A slipping brake in a robot joint is set by squeezing its wave spring until the brake slips at the right torque, and this part does the squeezing. It screws onto an M14 × 0.5 thread on the motor shaft. The spring, 19.5 mm inside and 25.5 mm outside, lies on a steel washer and must stay centred. In the largest joints it is 2.4 mm high when free and gives 85 N at 1.5 mm; smaller joints have softer springs of the same diameters. An encoder ring turns with the shaft 3.2 mm above the washer and mustn't be touched. The setting is made once, from above, before that ring goes on, and then has to stay. Production needs 18,000 a year.

Only 3.2 mm are free above the washer and the spring takes 1.5 of them, so the nut has to be flat and partly sit inside the spring. A 19.2 mm pilot, 1 mm high, centres the spring. Above it a 26 mm brim, also 1 mm thick, covers the spring's full width. That leaves 0.7 mm to the encoder ring, while the thread still gets the full 2 mm, or four turns.

The fine thread makes the setting easy. The strongest spring gains about 94 N per millimetre, so an eighth of a turn changes the force by 6 N. Thread locker then holds it.

There is no room for a hexagon, so two 1.5 mm holes in the brim, 22.5 mm apart, take a pin spanner from above. Brass cuts cleanly, and pilot, brim and thread are turned in one chucking, so the brim presses squarely on the spring.

CAD program (CadQuery, mm):

```python
"""Clutch nut. z = 0 is the pilot's lower end, 0.5 above the washer when the spring is set to 1.5; z points to the encoder ring."""

import cadquery as cq

BRAKE_SEAT = 14
CLUTCH_OUTSIDE = 26
SPRING_BORE = 19.5
SPRING_OUTSIDE = 25.5
NUT_HIGH, NUT_BRIM, NUT_PILOT, NUT_HOLE = 2, 1, 19.2, 1.5  # the clutch's nut, M14 x 0.5


def spanner_holes():
    radius = (SPRING_BORE + SPRING_OUTSIDE) / 4
    return [(0, radius), (0, -radius)]


# Its pilot centres the wave spring, and its brim presses on it.
nut = (
    cq.Workplane("XY")
    .circle(NUT_PILOT / 2)
    .extrude(NUT_HIGH)
    .faces("<Z")
    .edges()
    .chamfer(0.3)
    .faces(">Z")
    .workplane()
    .circle(CLUTCH_OUTSIDE / 2)
    .extrude(-NUT_BRIM)
    .faces(">Z")
    .workplane()
    .hole(BRAKE_SEAT)
    .pushPoints(spanner_holes())
    .hole(NUT_HOLE)
)

result = nut
```
